Three live copper bars stand upright in a sheet-steel duct behind the drawers of a switchgear column. Your part closes the duct's lower end and carries the bars' weight.

Datum: the duct's middle, the back wall's rear face (y 0), and the bars' lower ends (z 0). The bars are 6 thick, at x -45, 0 and 45, from y 16.5 to 76.5. The wall has 4.5 holes at x ±22.5, z -7. The duct's cover is 132 wide inside, with its back at y 92.5 and inner corner radii of 3. It reaches down to z -14.

The longest set has 5,686 mm of 60 x 6 bar: 18.3 kg, or 180 N. Surface paths from bar to steel must be at least 16 at 400 V. No finger may get in from below. Indoors, 35 °C; 1,000 a year.

A plain block of pressed glass-polyester compound closes the duct, insulates and carries the load at once.

It is 131.6 x 92.5, so 0.2 is left at each side of the cover, and its corner radius of 4 clears the cover's bends. At 14 thick it ends level with the cover's lower edge. The bars simply stand on its flat top, with at least 16 of surface to the steel all round. The edges taper by half a degree from mid-thickness, so that it leaves the press tool.

Two 3.3 pilot holes in the front edge take screws through the back wall. The weight acts 46.5 behind the wall and the lower edge props 7 under the screws, so each is pulled with about 180 x 46.5 / 7 / 2 = 600 N. Bending in the block is 180 x 46.5 / (131.6 x 14² / 6) = 2 MPa. Two more pilot holes lie in the rear edge.

The part in FreeCAD (millimetres):

```python
"""Bar foot. Shuts the duct and carries the bars' weight.

Here the back wall's rear face is y = 431.5, and z = 0 is the block's mid-thickness, 7 under the bars' lower ends.
"""

import math

import FreeCAD as App
import Part
from FreeCAD import Vector

SHEET = 1.5
PILOT = 3.3
BACK_Y = 430
DUCT_W, DUCT_Y, SUPPORT_T = 132, 524, 14
SUPPORT_PILOTS = ((BACK_Y + SHEET, 19), (DUCT_Y, 14))  # y of the mouth, depth
SHUTTER_SCREWS = ((-22.5, 62.6), (22.5, 62.6))


def oblong(w, h, r, y, z):
    """Wire of a rounded rectangle around (0, y) at height z."""
    x1, x2 = -w / 2, w / 2
    y1, y2 = y - h / 2, y + h / 2
    m = r * (1 - math.sqrt(0.5))
    edges = [
        Part.LineSegment(Vector(x1 + r, y1, z), Vector(x2 - r, y1, z)),
        Part.Arc(Vector(x2 - r, y1, z), Vector(x2 - m, y1 + m, z), Vector(x2, y1 + r, z)),
        Part.LineSegment(Vector(x2, y1 + r, z), Vector(x2, y2 - r, z)),
        Part.Arc(Vector(x2, y2 - r, z), Vector(x2 - m, y2 - m, z), Vector(x2 - r, y2, z)),
        Part.LineSegment(Vector(x2 - r, y2, z), Vector(x1 + r, y2, z)),
        Part.Arc(Vector(x1 + r, y2, z), Vector(x1 + m, y2 - m, z), Vector(x1, y2 - r, z)),
        Part.LineSegment(Vector(x1, y2 - r, z), Vector(x1, y1 + r, z)),
        Part.Arc(Vector(x1, y1 + r, z), Vector(x1 + m, y1 + m, z), Vector(x1 + r, y1, z)),
    ]
    return Part.Wire([edge.toShape() for edge in edges])


def pressed_carrier():
    """Widest at z = 0, with a draft of 0.5 degrees to both sides."""
    front = BACK_Y + SHEET
    sections = []
    for z in (-SUPPORT_T / 2, 0, SUPPORT_T / 2):
        inset = abs(z) * math.tan(math.radians(0.5))
        sections.append(oblong(DUCT_W - 0.4 - 2 * inset, DUCT_Y - front - 2 * inset, 4 - inset, (front + DUCT_Y) / 2, z))
    return Part.makeLoft(sections, True, True)


carrier = pressed_carrier()
for y, depth in SUPPORT_PILOTS:
    for x, _ in SHUTTER_SCREWS:
        carrier = carrier.cut(Part.makeCylinder(PILOT / 2, 2 * depth, Vector(x, y - depth, 0), Vector(0, 1, 0)))

result = carrier
Part.show(result)
```
